- One of two rods that keep a cylinder's tool from turning. Datum: the underside of the aluminium yoke that holds it.
- Seat in the yoke: 5 mm bore, 4 mm deep, then 4.9 mm to a floor at 4.5 mm. An M3 screw comes through the floor and reaches 6.5 mm into the rod.
- Bronze bush with a 5 mm bore: it spans 12.8 to 20.8 mm below the datum retracted, and 92.8 to 100.8 mm extended. Behind it a 5.8 mm hole runs on to 132 mm.
- The bush pushes sideways with 8.4 N at full stroke. The rod may bend 0.7 mm there.
- The piston rod's shake tilts it, together with the yoke, by up to 0.2°.
- 80 mm of travel at up to 500 mm/s, greased once; -20 to +80 °C.
- 4,000 a year.

Stiffness sets the diameter. Over 96.8 mm to the bush's middle, 8.4 N bends a 4.95 mm steel rod by 0.45 mm; at 3.95 mm it would be 1.1 mm, too much. The root, hollowed by the M3 thread, sees 79 MPa, which 303 carries. This steel also resists rust without plating.

The rod is turned and then ground to two diameters. The running part has 0.05 mm of play in the bush. The yoke end is 5.02 mm, a press fit, so the seat takes the bending and not the screw. A 4.85 mm nose leads that end in and bears on the seat's floor with its full face.

At 115 mm overall the rod reaches 110.5 mm below the yoke, so it still passes the bush by 9.7 mm at full stroke. A 0.5 mm chamfer leads the free end into the bush.

CAD program (FreeCAD, mm):

```python
"""Guide rod. Its free end is at z = 0 and z runs toward the yoke, whose underside (the brief's datum) is at z = 110.5."""

import math
import FreeCAD as App
import Part
from FreeCAD import Vector

EDGE = 0.3  # broken edges
LEAD = 0.5  # lead-in chamfers
GUIDE_SCREW_HOLE_D = 3.2  # ISO 273 fine
POCKET_DEPTH = 4.5  # a reamed seat for each guide rod
POCKET_FOOT_L = 0.5
GUIDE_D = 5
GUIDE_PLAY = 0.05  # off the rod, in its bush
GUIDE_PRESS = 0.02  # r6 on the end that is pressed into the yoke: the seat takes the bending, the screw only keeps it home
GUIDE_NOSE_D = 4.85  # leads that end in, and bears on the seat's floor with its whole face
GUIDE_L = 115  # 18 stays in the body at full stroke
GUIDE_THREAD = (3, 0.5)  # M3
GUIDE_THREAD_L = 7.5
GUIDE_DRILL_L = 9.5
DRILL_POINT = 140


def half_section(*corners):
    """A face through corners (diameter, z), to revolve about z."""
    points = [Vector(d / 2, 0, z) for d, z in corners]
    return Part.Face(Part.makePolygon(points + points[:1]))


def tapped_hole(top, thread, mouth_d, thread_l, drill_l):
    """The half section of a blind tapped hole, from its chamfered mouth down to the drill's point."""
    d, pitch = thread
    core = d - pitch
    point = core / 2 / math.tan(math.radians(DRILL_POINT / 2))
    return half_section((0, top), (mouth_d, top), (d, top - (mouth_d - d) / 2), (d, top - thread_l), (core, top - thread_l),
                        (core, top - drill_l), (0, top - drill_l - point))


running_d, pressed_d = GUIDE_D - GUIDE_PLAY, GUIDE_D + GUIDE_PRESS
step, nose = GUIDE_L - POCKET_DEPTH, GUIDE_L - POCKET_FOOT_L
rod = half_section((0, 0), (running_d - 2 * LEAD, 0), (running_d, LEAD), (running_d, step), (pressed_d, step),
                   (pressed_d, nose - EDGE), (GUIDE_NOSE_D, nose), (GUIDE_NOSE_D, GUIDE_L),
                   (0, GUIDE_L)).revolve(Vector(0, 0, 0), Vector(0, 0, 1), 360)
hole = tapped_hole(GUIDE_L, GUIDE_THREAD, GUIDE_SCREW_HOLE_D, GUIDE_THREAD_L,
                   GUIDE_DRILL_L).revolve(Vector(0, 0, 0), Vector(0, 0, 1), 360)

result = rod.cut(hole)
Part.show(result)
```
